- Closes one broad face of a valve body, keeping fingers and dirt away from moving parts. The body has two such faces.
- Datum: the body's front edge and centre line. The body is 250 mm long and 180 mm wide.
- Window to cover: 118 to 238 mm from the front, 160 mm wide. On one face a smaller bay starts 86 mm from the front.
- Four M3 threads: 49 and 239 mm from the front, 78 mm either side of centre.
- Keep open: two key bays, 29 to 48 mm either side of centre, reaching 44 mm from the front.
- May add 2 mm to the height. No pressure; one face also carries cable saddles on the screws.
- Comes off for greasing. 800 a year.

Nothing presses on it, so a flat 1 mm sheet of 5052 is stiff enough over the 160 mm window and adds half the height allowed. Laser cutting gives the whole outline without a tool, and no bends are needed.

The sheet is 217 × 176 mm. It starts 32 mm from the front and ends 1 mm short of the rear edge. Two notches, 12 mm deep with 6 mm corner radii, follow the key bays, so the mounting screws can be reached with the cover on.

The four holes are 3.8 mm, which gives 0.4 mm of play either way for screws tapped in another setting. The outline is the same on both sides of the centre line, so one part turned over serves both faces. It is left bare, because 5052 resists corrosion well.

CAD program (OpenSCAD, mm):

```openscad
// Cover.

$fn = 96;

RELIEF_Y = 35;
RELIEF_W = 12;
RELIEF_L = 44;
BAY_Y = 48;
BAY_R = 6;
COVER_X0 = 32;
COVER_X1 = 249;
COVER_W = 176;
COVER_T = 1;
COVER_R = 2;
COVER_HOLE = 3.8;
SIDES = [-1, 1];
COVER_SCREWS = [for (x = [49, 239], s = SIDES) [x, s * 78]];
RELIEF_Y0 = RELIEF_Y - RELIEF_W / 2;
eps = 0.01;

module blank() {
    difference() {
        translate([COVER_X0, -COVER_W / 2])
            square([COVER_X1 - COVER_X0, COVER_W]);
        // notches
        for (s = SIDES)
            translate([COVER_X0 - eps, s * (RELIEF_Y0 + BAY_Y) / 2 - (BAY_Y - RELIEF_Y0) / 2])
                square([RELIEF_L - COVER_X0 + eps, BAY_Y - RELIEF_Y0]);
    }
}

// Outer corners get COVER_R, the inner corners of the notches BAY_R
module outline() {
    offset(r = COVER_R) offset(delta = -COVER_R)
        offset(r = -BAY_R) offset(delta = BAY_R)
            blank();
}

module cover() {
    difference() {
        linear_extrude(COVER_T) outline();
        for (p = COVER_SCREWS)
            translate([p[0], p[1], -eps])
                cylinder(d = COVER_HOLE, h = COVER_T + 2 * eps);
    }
}

cover();
```
